Design the catch that locks a prosthetic knee straight by bearing on a tooth.

Datum: lock shaft axis; locked position; x toward the tooth, y away from the knee, mm.

- Shaft: diameter 5.95, with a 2 mm pin across it, along y and in the middle of the catch's width.
- Knee axis: x 18.5, y -28.9. Round it turns a barrel of radius 28.3; the tooth sweeps radius 30.1.
- Tooth: aluminium, 12.4 wide; flat face at x 13, y -0.3 to 0.7. In front of it the barrel rises in a 3 mm radius about x 10.7, y 1.4.
- Room in the knee's head: 13.3 wide; its roof is 4.3 from the shaft axis and tilted 13° to x.
- A sprung 3 mm ball, centred 5.5 from the axis at 193° from x, must hold both positions.

Unlocking turns it 25° away from the barrel, where the roof stops it. Load: 100 N·m at the knee. Wet. 3,000 a year.

At 29 mm from the knee axis, 100 N·m becomes 3.4 kN on the tooth. I let the pawl work as a strut: that force passes only 0.2 mm from the shaft's centre, so it hardly tries to lift the pawl.

The tip stops 0.3 mm short of the tooth, so it drops in freely. It is 13 mm wide and meets the face over 1.0 x 12.4 mm, at about 275 MPa. The underside lies 1.2 mm below the shaft's centre, and its corner at the tip is bevelled by 0.9 mm for the tooth's curved foot: the corner clears the foot by 0.15 mm at rest and by 0.09 mm once the tip meets the face. An underside at 1.4 mm with a 1.1 mm bevel gives the tip the same bearing face, but clears the foot by only 0.03 mm at rest and by nothing under load, so a small error in size lets it push the pawl up.

The boss has a 4 mm radius, which passes the sweeping tooth by 0.2 mm. At the back it grows by 0.5 mm, just enough for two ball notches 25° apart. The upper side slopes so that its heel meets the roof at 25°.

The profile is constant, so it is milled from flat bar in stainless 420, then hardened; the 6 mm bore is ground and a cross hole takes the pin.

The model, in FreeCAD:

```python
"""Lock pawl."""

from math import cos, radians, sin

import FreeCAD as App
import Part
from FreeCAD import Vector

FRONT = Vector(0, -1, 0)
LOCK_RANGE = 25
LOCK = (-11.5, 32.3)
LOCK_BORE = 6
PAWL_L, PAWL_W, PAWL_R, PAWL_UNDER, PAWL_ANGLE, PAWL_ROOF_Z = 13, 13, 4, 1.2, -13, 36.6
PAWL_PLAY, PAWL_HEEL, PAWL_LOBE, PAWL_CHIN = 0.3, 11, 0.5, 0.9
DETENT_BALL = 3
DETENT_R = 5.5


def polar(r, angle, about=(0, 0)):
    return about[0] + r * cos(radians(angle)), about[1] + r * sin(radians(angle))


u, v = polar(1, PAWL_ANGLE + LOCK_RANGE)
tip, heel = PAWL_L - PAWL_PLAY, (PAWL_ROOF_Z - LOCK[1] - PAWL_HEEL * v) / u  # the heel meets the roof in the knee's head when the lock is off
bottom = -PAWL_W / 2

# the round head, with its lobe
a, b = Vector(0, PAWL_R, bottom), Vector(-PAWL_LOBE, PAWL_R, bottom)
c, d = Vector(-PAWL_LOBE, -PAWL_R, bottom), Vector(0, -PAWL_R, bottom)
head = Part.Wire([
    Part.LineSegment(a, b).toShape(),
    Part.Arc(b, Vector(-PAWL_LOBE - PAWL_R, 0, bottom), c).toShape(),
    Part.LineSegment(c, d).toShape(),
    Part.Arc(d, Vector(PAWL_R, 0, bottom), a).toShape(),
])
pawl = Part.Face(head).extrude(Vector(0, 0, PAWL_W))

# the arm
points = [polar(PAWL_R, -64), (7.5, -PAWL_UNDER), (tip - PAWL_CHIN, -PAWL_UNDER), (tip, PAWL_CHIN - PAWL_UNDER), (tip, PAWL_UNDER),
          (PAWL_HEEL, heel), (0, PAWL_R)]
arm = Part.makePolygon([Vector(x, y, bottom) for x, y in points + points[:1]])
pawl = pawl.fuse(Part.Face(arm).extrude(Vector(0, 0, PAWL_W))).removeSplitter()

# the detents
for turn in (0, LOCK_RANGE):
    detent = Part.makeCylinder(DETENT_BALL / 2 + 0.1, PAWL_W + 2, Vector(DETENT_R + 0.1, 0, bottom - 1))
    detent.rotate(Vector(0, 0, 0), Vector(0, 0, 1), 180 - PAWL_ANGLE - turn)
    pawl = pawl.cut(detent)

# the lock's bore and the cross hole
pawl = pawl.cut(Part.makeCylinder(LOCK_BORE / 2, PAWL_W + 2, Vector(0, 0, bottom - 1)))
pawl = pawl.cut(Part.makeCylinder(2 / 2, 12, Vector(0, 6, 0), FRONT))

result = pawl
Part.show(result)
```
